A quadcopter carries its battery strapped on its top plate, and this pad lies between them to stop the pack from sliding. Datum: the body's centre, x across, y aft, in mm.

- Pack: flat-sided, 150 long, 45 wide. With cargo it presses with 24 N, and up to 70 N in a pull-up.
- Top plate: about 30 wide, 34.8 wide between y = 33 and 40.
- Cloth tape, 10 wide and 0.2 thick, holds the receiver under the plate. It crosses the plate's top from y = 72 to 82, beneath the pad.
- Sunk M3 screws at (±10, 35.5), countersinks 6.9 across, must stay reachable with the pad in place.
- Round screw heads, 1.65 high and 5.7 across, at (±10, −35.5) and (±16.2, −70). The pack lies over them and must not rest on them.
- Outdoors, dust and sun. Light.
- 20,000 a year.

Grip and height are the two jobs. EPDM grips a pack's wrapping and stands sun and weather. At 2 mm thick, the pad holds the pack 0.35 mm above the round screw heads, and the pad itself stops short of them. The tape lifts the pad's tail by 0.2 mm, which can tip the pack 0.08 mm nearer the foremost heads and still leaves 0.27 mm there.

It is pressed in a closed mould. One half is plain and gives a flat back for sticking down. The other forms the tread: square pockets 1.6 mm wide and 0.4 mm deep, set diagonally at 2.4 mm pitch, so that there are edges against sliding in every direction.

The pad is about 120 mm long and follows the plate's outline, including its wider part. Two 7.2 mm holes leave the sunk screws free for a key. Large windows along the middle save mass where the pack needs no support. There are also eight 4.5 mm holes and a round eye between two arcs.

CAD program (FreeCAD, mm):

```python
"""Battery pad."""

import math
import FreeCAD as App
import Part
from FreeCAD import Vector

ROOT_POST = (10, 35.5)
PAD_T, TREAD_PITCH, TREAD_CELL, TREAD_DEPTH = 2, 2.4, 1.6, 0.4
PAD_OUTLINE = [(0, -23, 4), (8, -30.5, 2), (12.5, -31.3, 1.5), (15, -27, 3), (15, 29, 3), (17.3, 33, 3), (17.3, 40, 3), (15, 44, 3), (13.5, 89, 0.5), (8.5, 82.5, 2), (0, 82.5, 0)]
PAD_HOLES, PAD_HOLE_X, PAD_HOLE_D, PAD_POST_D = [-22.5, -11.5, 14, 25], 10.5, 4.5, 7.2
PAD_WINDOWS = [[(0, -19.5, 4), (5.8, -23, 0.8), (5.8, -11.5, 2), (0, -6.5, 3)], [(0, 9, 3), (5.8, 13.5, 2), (5.8, 24, 0.8), (0, 24, 0)],
               [(0, 26.3, 5), (5.8, 29, 1), (5.8, 32.3, 0.8), (0, 32.3, 0)], [(0, 40, 0), (8.3, 40, 3), (8.3, 62.5, 1), (0, 62.5, 0)]]
PAD_EYE_Y, PAD_EYE_D, PAD_ARC_R, PAD_ARC_W, PAD_ARC_SPAN = 1.2, 7.5, 8.4, 3, 84


def outline(corners):
    """A face inside corners (x, y) or (x, y, radius)."""
    points, runs = [Vector(c[0], c[1], 0) for c in corners], []
    for k, (corner, p) in enumerate(zip(corners, points)):
        a, b = (points[k - 1] - p).normalize(), (points[(k + 1) % len(points)] - p).normalize()
        half = math.acos(max(-1, min(1, a.dot(b)))) / 2
        r = corner[2] if len(corner) > 2 else 0
        if half > math.pi / 2 - 1e-6:
            continue
        reach = r / math.tan(half)
        runs.append((p + a * reach, p + (a + b).normalize() * (r / math.sin(half) - r), p + b * reach))
    edges = []
    for (start, middle, end), following in zip(runs, runs[1:] + runs[:1]):
        if (end - start).Length > 1e-6:
            edges.append(Part.Arc(start, middle, end).toShape())
        edges.append(Part.LineSegment(end, following[0]).toShape())
    return Part.Face(Part.Wire(edges))


def flipped(corners, sx=1, sy=1):
    """The corners mirrored, in an order that runs on round the outline."""
    return [(sx * c[0], sy * c[1], *c[2:]) for c in corners][:: sx * sy]


def both_sides(half):
    """The corners of an outline that is symmetric about the y axis."""
    return half + flipped([c for c in half if c[0]], sx=-1)


def pair(point):
    return [(side * point[0], point[1]) for side in (-1, 1)]


def disc(x, y, diameter):
    return Part.Face(Part.Wire(Part.makeCircle(diameter / 2, Vector(x, y, 0))))


def curved_slot(radius, width, span):
    """A slot along an arc, centred on +x."""
    a, r = math.radians(span / 2), width / 2
    c, s = math.cos(a), math.sin(a)
    outer, inner = radius + r, radius - r
    tip_x, tip_y = radius * c - r * s, radius * s + r * c
    arcs = [
        Part.Arc(Vector(outer * c, -outer * s, 0), Vector(outer, 0, 0), Vector(outer * c, outer * s, 0)),
        Part.Arc(Vector(outer * c, outer * s, 0), Vector(tip_x, tip_y, 0), Vector(inner * c, inner * s, 0)),
        Part.Arc(Vector(inner * c, inner * s, 0), Vector(inner, 0, 0), Vector(inner * c, -inner * s, 0)),
        Part.Arc(Vector(inner * c, -inner * s, 0), Vector(tip_x, -tip_y, 0), Vector(outer * c, -outer * s, 0)),
    ]
    return Part.Face(Part.Wire([arc.toShape() for arc in arcs]))


def pad_face():
    openings = [outline(both_sides(window)) for window in PAD_WINDOWS]
    openings += [disc(x, y, PAD_HOLE_D) for hole_y in PAD_HOLES for x, y in pair((PAD_HOLE_X, hole_y))]
    openings += [disc(x, y, PAD_POST_D) for x, y in pair(ROOT_POST)]
    openings.append(disc(0, PAD_EYE_Y, PAD_EYE_D))
    slot = curved_slot(PAD_ARC_R, PAD_ARC_W, PAD_ARC_SPAN)
    for angle in (0, 180):
        openings.append(slot.rotated(Vector(0, 0, 0), Vector(0, 0, 1), angle).translated(Vector(0, PAD_EYE_Y, 0)))
    return outline(both_sides(PAD_OUTLINE)).cut(openings).Faces[0]


def tread(face):
    """The diamond pockets whose middles lie on the pad."""
    step, box = TREAD_PITCH * math.sqrt(0.5), face.BoundBox
    cells = [Vector(i * step, j * step, 0) for i in range(-int(box.XMax / step), int(box.XMax / step) + 1) for j in range(int(box.YMin / step), int(box.YMax / step) + 1) if (i + j) % 2 == 0]
    pocket = Part.makeBox(TREAD_CELL, TREAD_CELL, TREAD_DEPTH, Vector(-TREAD_CELL / 2, -TREAD_CELL / 2, PAD_T - TREAD_DEPTH))
    pocket = pocket.rotated(Vector(0, 0, 0), Vector(0, 0, 1), 45)
    return [pocket.translated(c) for c in cells if face.isInside(c, 1e-6, True)]


def make_battery_pad():
    face = pad_face()
    return face.extrude(Vector(0, 0, PAD_T)).cut(tread(face))


result = make_battery_pad()
Part.show(result)
```
